A cabinet's drop-down bar flap, 696 mm wide and 497 mm high, is hinged at its lower edge and becomes a table when open; this piece frames its right end. It joins the top and bottom rails at the corners and holds one edge of a 9 mm panel, which starts 70.7 mm in from the flap's outer edge and must lie flush at the back, the table's upper side. A folding stay is fixed to that back by four 4 mm screws, 12 mm deep, at 254, 274, 314 and 334 mm from the lower edge and 22 mm in from the outer edge. With 200 N on the table's front corner, the stay pulls with 460 N at about 49 degrees to the surface; the cabinet is cream and traditional, and 2,000 pieces are needed a year.

The stay decides this strip. Of its 460 N, about 345 N tries to lift the bracket off, or 86 N a screw on average. I expect a 4 mm screw 12 mm deep in MDF to hold about 500 N, to be tested. The 13 mm pilot holes leave about 4 mm of wood straight in front, and 2.2 mm to the corner of the narrow groove beside them, so the painted face stays whole.

Beyond the stay the stile is a short cantilever: 200 N x 203 mm over roughly 70 x 17 mm of solid section gives about 12 MPa, which MDF should carry.

The strip is 79 mm wide and 19 mm thick at its crown. A rebate 9 mm deep and 9 mm wide sets the panel flush and gives it an 8.3 mm glue lap. The section is the same all along for moulding, and the ends are mitred, each with two 6 mm dowels, so the profile runs round the corners.

The model, in CadQuery:

```python
"""Flap right stile, lying along x on its back (z = 0).

x = 0 is the middle of its length, with the flap's upper end at +x; y = 0 is the outer edge.
"""

import math

import cadquery as cq

HEIGHT = 1253
PARTITION_X = 350
EASE_R = 1  # board edges that a hand meets
BOARD = 16
TOP_T = 22
GLIDE_H, PLINTH_H = 3, 77
CASE_Z, TOP_Z = GLIDE_H + PLINTH_H + BOARD, HEIGHT - TOP_T
BAY = 2 * PARTITION_X - BOARD
PIN_D = 6
DOWEL_L = 30
PIN_DEPTH = DOWEL_L / 2 + 0.5
SCREW_PILOT = 2.8
SCREW_DEPTH = 13
GAP = 4
FRONT_T = 19
PANEL_T = 9
FRONT_Z = CASE_Z + GAP
MID_W = 2 * PARTITION_X - GAP
DRAWER_H = 206
FLAP_Z = FRONT_Z + 3 * (DRAWER_H + GAP)
FLAP_H, BAR_Z = TOP_Z - GAP - FLAP_Z, FLAP_Z - GAP / 2 + BOARD / 2
BAR_TOP = BAR_Z + BOARD / 2
WIDE, NARROW = 79, 59
BEAD_W, BEAD_T, BEAD_R, QUIRK_W, QUIRK_D, CROWN_RUN = 18, 17, 6, 2.4, 1.8, 11
INNER_W, INNER_T, SMALL_R, LIP_W, LIP_T = 10, 16, 2, 4, 13
REBATE = 9
PIN_T = 8
PIN_US = {WIDE: (24, 54), NARROW: (20, 35)}
STAY_FOOT = (280, 10)
STAY_X = 16
STAY_SCREWS = (-40, -20, 20, 40)


def frame_lines(width):
    """Where the band begins and ends, and where the lip begins."""
    return BEAD_W + QUIRK_W, width - LIP_W - INNER_W - QUIRK_W, width - LIP_W


def frame_bar(length, width):
    """Outer bead, quirk, crowned band, quirk, inner bead and lip, over a rebate."""
    band_a, band_b, lip = frame_lines(width)
    inner, rebate = band_b + QUIRK_W, width - REBATE
    crown_a, crown_b = band_a + CROWN_RUN, band_b - CROWN_RUN

    # middle of the crown's arcs, measured from the ends of its flat
    rise = FRONT_T - BEAD_T
    crown_r = (CROWN_RUN**2 + rise**2) / (2 * rise)
    half = math.atan2(rise, CROWN_RUN)
    mid_run, mid_t = crown_r * math.sin(half), FRONT_T - crown_r * (1 - math.cos(half))

    bar = (
        cq.Workplane("YZ", origin=(-length / 2, 0, 0))
        .moveTo(crown_a, FRONT_T)
        .lineTo(crown_b, FRONT_T)
        .threePointArc((crown_b + mid_run, mid_t), (band_b, BEAD_T))
        .lineTo(band_b, INNER_T - QUIRK_D)
        .lineTo(inner, INNER_T - QUIRK_D)
        .lineTo(inner, INNER_T)
        .lineTo(lip, INNER_T)
        .lineTo(lip, LIP_T)
        .lineTo(width, LIP_T)
        .lineTo(width, PANEL_T)
        .lineTo(rebate, PANEL_T)
        .lineTo(rebate, 0)
        .lineTo(0, 0)
        .lineTo(0, BEAD_T)
        .lineTo(BEAD_W, BEAD_T)
        .lineTo(BEAD_W, BEAD_T - QUIRK_D)
        .lineTo(band_a, BEAD_T - QUIRK_D)
        .lineTo(band_a, BEAD_T)
        .threePointArc((crown_a - mid_run, mid_t), (crown_a, FRONT_T))
        .close()
        .extrude(length)
    )
    for (y, z), radius in (((0, BEAD_T), BEAD_R), ((0, 0), EASE_R), ((lip, INNER_T), SMALL_R)):
        bar = bar.edges(cq.selectors.NearestToPointSelector((0, y, z))).fillet(radius)
    return bar


def strip(length, width):
    # 45 degree mitres at both ends
    mitres = (
        cq.Workplane("XY")
        .polyline([(-length / 2, 0), (length / 2, 0), (0, length / 2)])
        .close()
        .extrude(FRONT_T)
    )
    moulding = frame_bar(length, width).intersect(mitres)
    for s in (-1, 1):
        mitre = cq.Plane(origin=(s * length / 2, 0, PIN_T), xDir=(-s, 1, 0), normal=(-s, -1, 0))
        pins = (
            cq.Workplane(mitre)
            .pushPoints([(u * math.sqrt(2), 0) for u in PIN_US[width]])
            .circle(PIN_D / 2)
            .extrude(PIN_DEPTH)
        )
        moulding = moulding.cut(pins)
    return moulding


x = BAR_TOP + STAY_FOOT[0] - FLAP_Z - FLAP_H / 2
screws = (
    cq.Workplane("XY")
    .pushPoints([(x + d, (MID_W - BAY) / 2 + STAY_X) for d in STAY_SCREWS])
    .circle(SCREW_PILOT / 2)
    .extrude(SCREW_DEPTH)
)

result = strip(FLAP_H, WIDE).cut(screws)
```
